The filler cap of a 10 L pesticide tank needs a seal that stays in the cap when it comes off. The datum is the cap's flat inner face, and sizes are diameters about its axis.

The cap's thread is 100 mm at its root. It ends at a ledge that stands 0.3 mm proud of that face and reaches in to 94.9 mm. On the tank's neck a ridge, 0.5 mm wide, runs round at 94 mm. With the cap hand-tight its crest is 1.6 mm from the face. Inside the ridge lies a strainer with a 90 mm rim, 1.2 mm from the face; it can shift 0.5 mm sideways in the neck, and the seal must not catch on it.

There is no pressure beyond sloshing liquid. The cap is opened at every refill. One a tank, 2,000 a year.

A flat ring is enough here, because the neck's narrow ridge concentrates a light hand force on one line. I cut it from 2 mm silicone sheet with a steel-rule die. Silicone stays soft and recovers after each of many refills; its life in the pesticides used is to be tested.

At 2 mm the ridge presses it down to 1.6 mm, a fifth of its thickness. The outside is 100.4 mm, slightly more than the thread's root, so the ring is a light press fit and comes away with the cap. The bore is cut at 92 mm, and the press fit closes it to about 91.6 mm. That leaves a band 4.2 mm wide, with the ridge's middle 1.2 mm from its inner edge.

The strainer sets the bore. With its rim shifted 0.5 mm to one side, the fitted ring still clears it by 0.3 mm. A bore cut at 90.6 mm would clear a centred rim by only 0.1 mm a side; the shifted rim would overlap the seal by 0.4 mm and catch it.

CAD program (FreeCAD, mm):

```python
"""Cap gasket."""

import FreeCAD as App
import Part
from FreeCAD import Vector

FILLER_D = 100


def tube(outside, bore, length):
    piece = Part.makeCylinder(outside / 2, length)
    return piece.cut(Part.makeCylinder(bore / 2, length))


SEAL_T = 2
CAP_GASKET = (FILLER_D + 0.4, 92)  # the bore clears the strainer's rim, even shifted

result = tube(*CAP_GASKET, SEAL_T)
Part.show(result)
```
